Job: insulate the front end of one stator tooth and hold its coil in shape while it is wound and afterwards.

The tooth is 6.4 mm wide. Its slots run from radius 23.3 to 32.9 from the motor's axis, and twelve teeth stand 30° apart. Take heights from the end of the stack. Two dimples, 1.5 mm across at radii 26.2 and 30.2, stand up 0.25. There is a 1.6 mm hole at radius 34.2. Slot liners 0.35 thick stand 2 mm out of the stack along both flanks, and the insulator has to close the gap between them.

The coil is of 0.94 mm enamelled wire and builds up to 3.8 mm over whatever it lies on. Stay outside radius 22.1, below 7.8 mm, and above 1.5 mm also inside radius 34.6. The winding may reach 130 °C, and epoxy is cast round it later. Yearly need: 600,000.

The wire must turn round the tooth's end without a sharp corner. A saddle as wide as the tooth, 2.5 mm high and rounded at 1 mm, carries it. The saddle stands inside the liners' ends, which lap it by 2 mm, so no bare steel faces the coil.

Saddle and coil come to 2.5 + 3.8 = 6.3 mm. The inner and outer supports are 6.4 mm high and hold the outermost layer. They are 1.1 thick and lean by 1° so that they leave the mould.

A core 1.3 deep under the saddle clears the dimples and leaves a roof of 1.2 mm and sides of 1.4 mm, close to the supports' thickness. At the core's two ends saddle and support together stay solid for 2.7 mm. These lumps set the cooling time and may sink a little, but a sink only draws the surface away from the coil and the stack. A 1 mm brim covers the yoke out to radius 35.4, and a 1.44 mm peg locates the piece until the wire ties it down.

PBT with 30% glass, flame-retardant, suits the heat, and moulding suits 600,000 a year. The mould parts on the face that lies on the stack.

CAD program (build123d, mm):

```python
"""Front insulator."""

from functools import cache
from math import radians, tan
from build123d import *

DRAFT = 1
TEETH = 12
PITCH = 360 / TEETH
TOOTH_W = 6.4
SLOT_IN = 23.3
SLOT_OUT = 32.9
PEG_AT = 34.2
PEG_D = 1.6
PEG_LEN = 2.5
SADDLE_T, SADDLE_R, SADDLE_CORE, BRIM_T, BRIM_W, INSULATOR_R = 2.5, 1, (6.4, 3.6, 1.3), 1, 15, 35.4
SUPPORT_T, SUPPORT_H, SUPPORT_W = 1.1, 6.4, 9.2
LOW, HIGH = (Align.CENTER, Align.CENTER, Align.MIN), (Align.CENTER, Align.CENTER, Align.MAX)


def saddle_core():
    """Cores the saddle from below, clear of the stack's dimples."""
    with BuildPart() as core:
        with Locations(((SLOT_IN + SLOT_OUT) / 2, 0)):
            Box(*SADDLE_CORE, align=LOW)
    return core.part


@cache
def make_front_insulator():
    """On one end of a tooth that lies along X: a closed saddle inside the liners' ends, inner and outer coil supports, peg"""
    inner, outer = SLOT_IN - SUPPORT_T, SLOT_OUT + SUPPORT_T
    with BuildPart() as insulator:
        with BuildSketch():
            with Locations((SLOT_IN - SUPPORT_T / 2, 0)):
                Rectangle(outer - SLOT_IN, TOOTH_W, align=(Align.MIN, Align.CENTER))
        extrude(amount=SADDLE_T)
        fillet(insulator.edges().filter_by(Axis.X).group_by(Axis.Z)[-1], SADDLE_R)
        add(saddle_core(), mode=Mode.SUBTRACT)
        with BuildSketch():
            with Locations((SLOT_OUT, 0)):
                Rectangle(INSULATOR_R, BRIM_W, align=(Align.MIN, Align.CENTER))
            Circle(INSULATOR_R, mode=Mode.INTERSECT)
        extrude(amount=BRIM_T)
        for x, width in ((inner, 2 * inner * tan(radians(PITCH / 2)) - SUPPORT_T), (SLOT_OUT, SUPPORT_W)):
            with BuildSketch():
                with Locations((x, 0)):
                    Rectangle(SUPPORT_T, width, align=(Align.MIN, Align.CENTER))
            extrude(amount=SUPPORT_H, taper=DRAFT)
        with Locations((PEG_AT, 0)):
            Cylinder(PEG_D / 2 - 0.08, PEG_LEN, align=HIGH)
        chamfer(insulator.edges().sort_by(Axis.Z)[0], 0.3)
    return insulator.part


result = make_front_insulator()
```
